Between the robot's cabinet and its neck we need a dark top cover that also holds two speakers and two front lights. The neck stands on its own steel bracket, so the cover carries no head load.

Datum: floor, under the drive axle's middle; front is -y, z up.

- It fits into an opening in the rear surround: half width 212, 253 to the rear, where its edge is an arc of radius 270, corners 135.
- Cabinet lid: top z 1057.
- The surround has four lugs with M3 threads. The screws stand square to a slope of 24 degrees, which rises to the rear through y 52, z 1112, and they cross it at (±191, 112) and (±100, 210). The lugs' tops lie 11 mm below that slope, so the threads begin 4.5 mm farther back.
- Neck bracket: x ±41, y 136 to 206, with cables between its sides.
- Speakers: 36 mm across, at x ±38, behind a bonded grille of 150 x 42 mm centred at y 62, z 1114, leaning back 22 degrees.
- Light lenses: 3 mm thick, triangles with corners (x, z) 128, 1059.5; 184, 1059.5; 188, 1080.

Annual need: 2,000.

One PC-ABS shell with 3 mm walls covers all this, moulded upright in its dark colour. Its deck follows the 24 degree slope and ends in a flat top at z 1196.

The speakers sit in a pod whose front wall leans back 22 degrees with the grille. Each has four slots, 4 mm wide. They run upright through the leaning wall, so the main core forms them and no slide is needed there. The lights' windows face ahead and do need one. The slots meet the wall's inside lower than its outside, so they are centred at y 65, a little behind the grille's middle, and are only 6 mm long from front to rear. This keeps them 2 mm inside the speakers' rims. With slots 9 mm long, centred at y 63, the outer ones' lower ends would lie up to 5 mm outside the rims, and sound from behind the cones would leak to the front and weaken the low notes.

At each screw two ribs reach 11 mm down to the surround's lug. The screw then presses ribs on lug, and doesn't bend the deck. Notches in the rim let the lugs in.

The opening for the neck is 88 x 94 mm, which clears the bracket by 3 mm a side; the cables rise between the bracket's sides. The sprue stands behind this opening, where the neck covers it, and is drilled out.

The model, in build123d:

```python
"""Shoulder."""

from collections import namedtuple
from functools import cache
from math import acos, atan2, cos, dist, radians, sin, sqrt, tan
from build123d import *

WALL = 3
DRAFT = tan(radians(1))
SHOULDER = (212, None, (253, 270, 135), (253, 270, 135))
LID_TOP = 1057
SLOPE = 24
FACET, FACET_NORMAL = (212, 41, LID_TOP), (0.5, -0.66, 0.56)
SHOULDER_TOP, SHOULDER_FACE = 1196, (52, 1112)
NOSE, NOSE_LEAN = [(0, 10), (112, 10), (212, 43)], 0.2
SCOOP_SLOPE, SCOOP = 37, [(-240, 22), (-125, 0, 150), (125, 0, 150), (240, 22), (240, 150), (-240, 150)]
SHOULDER_LIGHT = [(128, 1059.5), (184, 1059.5), (188, 1080)]
GRILLE_FOOT = (53, 1091)
GRILLE_LEAN = 22
SPEAKER_POD, SPEAKER_X = (87, 1137), 38
SIDE, FRONT = Plane.YZ, Plane.XZ
UP = (0, 0, 1)


def oval(plan, inset=0):
    """A plan of tangent arcs."""
    half_width, side_r, front, rear = plan
    ends = []
    for s, (length, end_r, corner_r) in ((1, rear), (-1, front)):
        if side_r:
            x, y = meet((0, length - end_r), end_r - corner_r, (half_width - side_r, 0), side_r - corner_r, 1)
        else:
            x, y = half_width - corner_r, length - end_r + sqrt((end_r - corner_r) ** 2 - (half_width - corner_r) ** 2)
        first, last = atan2(y, x - half_width + side_r) if side_r else 0, atan2(y - length + end_r, x)
        corner = [Vector(x + cos(t) * (corner_r - inset), y + sin(t) * (corner_r - inset)) for t in (first, (first + last) / 2, last)]
        ends.append([p * s for p in (*corner, Vector(0, length - inset), *(Vector(-p.X, p.Y) for p in corner[::-1]))])
    edges = []
    for s, before, end in ((1, ends[1], ends[0]), (-1, ends[0], ends[1])):
        edges.append(Edge.make_three_point_arc(before[-1], (s * (half_width - inset), 0), end[0]) if side_r else Edge.make_line(before[-1], end[0]))
        edges += [Edge.make_three_point_arc(*end[k:k + 3]) for k in (0, 2, 4)]
    return Wire(edges)


def meet(a, ra, b, rb, hand):
    """The point ra from a and rb from b, right of the line from a to b (hand 1) or left of it (-1)."""
    span = dist(a, b)
    turn = atan2(b[1] - a[1], b[0] - a[0]) - hand * acos((ra ** 2 + span ** 2 - rb ** 2) / (2 * ra * span))
    return a[0] + ra * cos(turn), a[1] + ra * sin(turn)


def rounded(corners, inset=0):
    """A closed outline through corners (u, v) or (u, v, radius), moved inward by inset."""
    points = [Vector(c[0], c[1]) for c in corners]
    hand = 1 if sum(p.cross(q).Z for p, q in zip(points, points[1:] + points[:1])) > 0 else -1
    bends = []
    for k, p in enumerate(points):
        come, go = (p - points[k - 1]).normalized(), (points[(k + 1) % len(points)] - p).normalized()
        turn = atan2(come.cross(go).Z, come.dot(go))
        inward = Vector(-come.Y - go.Y, come.X + go.X).normalized() * hand
        p, convex = p + inward * (inset / cos(turn / 2)), 1 if turn * hand > 0 else -1
        r = max(corners[k][2] - inset * convex, 0.5) if len(corners[k]) > 2 else 0
        bends.append((p - come * r * abs(tan(turn / 2)), p + inward * (convex * r * (1 / cos(turn / 2) - 1)), p + go * r * abs(tan(turn / 2)), r))
    edges = []
    for (start, middle, end, r), following in zip(bends, bends[1:] + bends[:1]):
        edges += [Edge.make_three_point_arc(start, middle, end)] if r else []
        edges += [Edge.make_line(end, following[0])] if (end - following[0]).length > 1e-6 else []
    return Wire(edges)


def rectangle(u0, u1, v0, v1, r=0):
    return [(u, v, r) if r else (u, v) for u, v in ((u0, v0), (u1, v0), (u1, v1), (u0, v1))]


def centred(size, r=0, at=(0, 0)):
    return rectangle(at[0] - size[0] / 2, at[0] + size[0] / 2, at[1] - size[1] / 2, at[1] + size[1] / 2, r)


def section(outline, inset=0):
    return oval(outline, inset) if isinstance(outline, tuple) else rounded(outline, inset)


def body(outline, rows, plane=Plane.XY, depth=0):
    """A solid through rows (height over the plane, inset) of a plan or of corners; depth moves every wall inward."""
    return Solid.make_loft([plane.offset(h).location * section(outline, inset + depth) for h, inset in rows], ruled=True)


def prism(outline, start, end, plane=Plane.XY, inset=0):
    return Solid.extrude(plane.offset(start).location * Face(section(outline, inset)), plane.z_dir * (end - start))


def drafted(outline, root, tip, plane=Plane.XY, inset=0, draft=DRAFT):
    """A rib or boss that has its size at the tip and grows toward its root."""
    return body(outline, [(root, inset - abs(tip - root) * draft), (tip, inset)], plane)


def beyond(point, normal, size=3000):
    """All that lies on the normal's side of a point."""
    return prism(centred((size, size)), 0, size / 2, Plane(point, z_dir=normal))


def flipped(shape):
    return shape.mirror(Plane.YZ)


def seat(point, way=UP, x_dir=None):
    """The place of a part whose z axis points that way."""
    return Plane(point, x_dir=x_dir, z_dir=way).location


def twins(places):
    """Each place, and its mirror image on the left, for parts that are symmetric about their own XZ plane."""
    turned = lambda v: (-v.X, v.Y, v.Z)
    return [q for at in places for p in [Plane(at)] for q in (at, seat(turned(p.origin), turned(p.z_dir), turned(p.x_dir)))]


Bore = namedtuple("Bore", "at d depth tap sink blind")
PITCH = {2: 0.4, 3: 0.5, 4: 0.7, 5: 0.8, 6: 1, 8: 1.25, 10: 1.5}


def bores(places, d, depth, skip=0, tap=False, sink=0, blind=False):
    """Drilled holes whose mouths lie skip below the places."""
    return [Bore(at * Pos(0, 0, -skip), d, depth, tap, sink, blind) for at in places]


def cutters(holes):
    solids = []
    for hole in holes:
        core = hole.d - PITCH[hole.d] if hole.tap else hole.d
        floor = hole.depth + (3 * PITCH[hole.d] if hole.tap else 0)
        profile = [(0, 0.6), (hole.sink / 2 + 0.6, 0.6), (hole.d / 2, (hole.d - hole.sink) / 2)] if hole.sink else [(0, 0.6), (hole.d / 2, 0.6)]
        if hole.blind:
            profile += [(hole.d / 2, -hole.depth)] + [(core / 2, -hole.depth), (core / 2, -floor)] * hole.tap + [(0, -floor - 0.3 * core)]
        else:
            profile += [(hole.d / 2, -hole.depth - 0.6), (0, -hole.depth - 0.6)]
        solids.append(hole.at * Solid.revolve(Face(Wire.make_polygon([(r, 0, z) for r, z in profile])), 360, Axis.Z))
    return solids


def cut(*tools):
    add([solid for tool in tools for solid in (tool if isinstance(tool, list) else [tool])], mode=Mode.SUBTRACT)


def spot(at):
    return at.position.X, at.position.Y


def sunk_holes(places, depth=WALL):
    """For countersunk screws M3."""
    return bores(places, 3.4, depth, sink=6.8)


SHOULDER_PLANE = Pos(0, *SHOULDER_FACE) * Rot(SLOPE, 0, 0)
SHOULDER_SCREWS = twins([SHOULDER_PLANE * Pos(x, (y - SHOULDER_FACE[0]) / cos(radians(SLOPE)), 0) for x, y in ((191, 112), (100, 210))])
SHOULDER_SCREW_DROP = 11
SPRUE_HOLE = 7
SHOULDER_SPRUE_Y = 224
SHOULDER_SPRUE = Pos(0, SHOULDER_SPRUE_Y, SHOULDER_FACE[1] + (SHOULDER_SPRUE_Y - SHOULDER_FACE[0]) * tan(radians(SLOPE)))
SHOULDER_HOLES = sunk_holes(SHOULDER_SCREWS) + bores([SHOULDER_SPRUE], SPRUE_HOLE, 14, -8)
NOSE_WAY = Vector(NOSE[2][1] - NOSE[1][1], NOSE[1][0] - NOSE[2][0], 0).normalized() + Vector(0, 0, NOSE_LEAN)


def shoulder_wall(depth=0):
    return body(SHOULDER, [(1000, -1), (1240, 2)], depth=depth)


UPHILL = (0, cos(radians(SLOPE)), sin(radians(SLOPE)))


def nose_wall(depth=0):
    """The shoulder's front: a middle face and a slanted one on each side, all leaning back."""
    middle, slanted = (beyond(Vector(*NOSE[1], LID_TOP) - way.normalized() * depth, way) for way in (Vector(0, -1, NOSE_LEAN), NOSE_WAY))
    return prism(centred((520, 640)), LID_TOP - 40, 1240) - [middle, slanted, flipped(slanted)]


def speaker_pod(depth=0):
    top = SPEAKER_POD[1] - depth
    lean = lambda z: GRILLE_FOOT[0] + (z - GRILLE_FOOT[1]) * tan(radians(GRILLE_LEAN))
    return Solid.make_loft([Pos(0, 0, z) * rounded(rectangle(-SPEAKER_POD[0] + i, SPEAKER_POD[0] - i, lean(z), 135, 11), depth) for z, i in ((1075, -1), (top, 3))], ruled=True)


@cache
def shoulder_body(depth=0):
    """A sloping deck with a flat top at the rear, a scoop in front, and the speakers' pod."""
    scoop = Plane((0, NOSE[0][1], LID_TOP + 2), x_dir=(1, 0, 0), z_dir=(0, -cos(radians(SCOOP_SLOPE)), -sin(radians(SCOOP_SLOPE))))
    deck = shoulder_wall(depth) & nose_wall(depth)
    deck -= [beyond((SHOULDER_PLANE * Pos(0, 0, -depth)).position, Plane(SHOULDER_PLANE).z_dir), beyond((0, 0, SHOULDER_TOP - depth), UP), prism(SCOOP, -250, 100, scoop, -depth)]
    corner = beyond(Vector(FACET) + Vector(FACET_NORMAL) * (9 - depth), FACET_NORMAL) & beyond((170, 0, 0), (1, 0, 0))
    return deck - corner - flipped(corner) + speaker_pod(depth)


def shoulder_foot():
    """What lies under the shoulder's lower edge."""
    y, z = SHOULDER_FACE[0], SHOULDER_FACE[1] - 16
    return prism([(-50, 900), (-50, LID_TOP + 0.2), (46, LID_TOP + 0.2), (100, z + 48 * tan(radians(SLOPE))), (300, z + (300 - y) * tan(radians(SLOPE))), (300, 900)], -300, 300, SIDE)


def shoulder_light(inset=0):
    return prism([(x, z, 1) for x, z in SHOULDER_LIGHT], -60, 0, FRONT, inset)


def speaker_slots():
    """Upright slots, which meet the inside of the leaning wall within the speakers' rims."""
    return [drafted(centred((4, 6), at=(s * SPEAKER_X + k * 7, 65)), 1080, SPEAKER_POD[1] - WALL - 1) for s in (1, -1) for k in (-1.5, -0.5, 0.5, 1.5)]


def shoulder_rib(side):
    return Solid.make_loft([Pos(side * 3.2, 0, z) * rounded(rectangle(-half, half, -4, rear)) for z, half, rear in ((-SHOULDER_SCREW_DROP, 0.9, 4), (-1, 1.1, 9.2))], ruled=True)


drilled = True

with BuildPart() as shoulder:
    add(shoulder_body())
    cut(shoulder_body(WALL), shoulder_foot(), shoulder_light(), flipped(shoulder_light()), speaker_slots())
    cut(drafted(rectangle(-44, 44, 118, 212, 8), 1210, 1100))  # for the neck bracket and cables
    for at, way in zip(SHOULDER_SCREWS, ((1, 0, 0), (-1, 0, 0), UPHILL, UPHILL)):  # notches for the surround's lugs
        plane = Plane((at * Pos(0, 0, -SHOULDER_SCREW_DROP + 0.5)).position, x_dir=Plane(at).z_dir.cross(Vector(way)), z_dir=way)
        cut(prism([(-9, 0), (9, 0), (24, -30), (-24, -30)], 0, 50, plane))
    for at in SHOULDER_SCREWS:  # a rib on each side of the screw
        add([SHOULDER_PLANE * Pos(*spot(SHOULDER_PLANE.inverse() * at), 0) * shoulder_rib(s) for s in (1, -1)])
    if drilled:
        cut(cutters(SHOULDER_HOLES))

result = shoulder.part
```
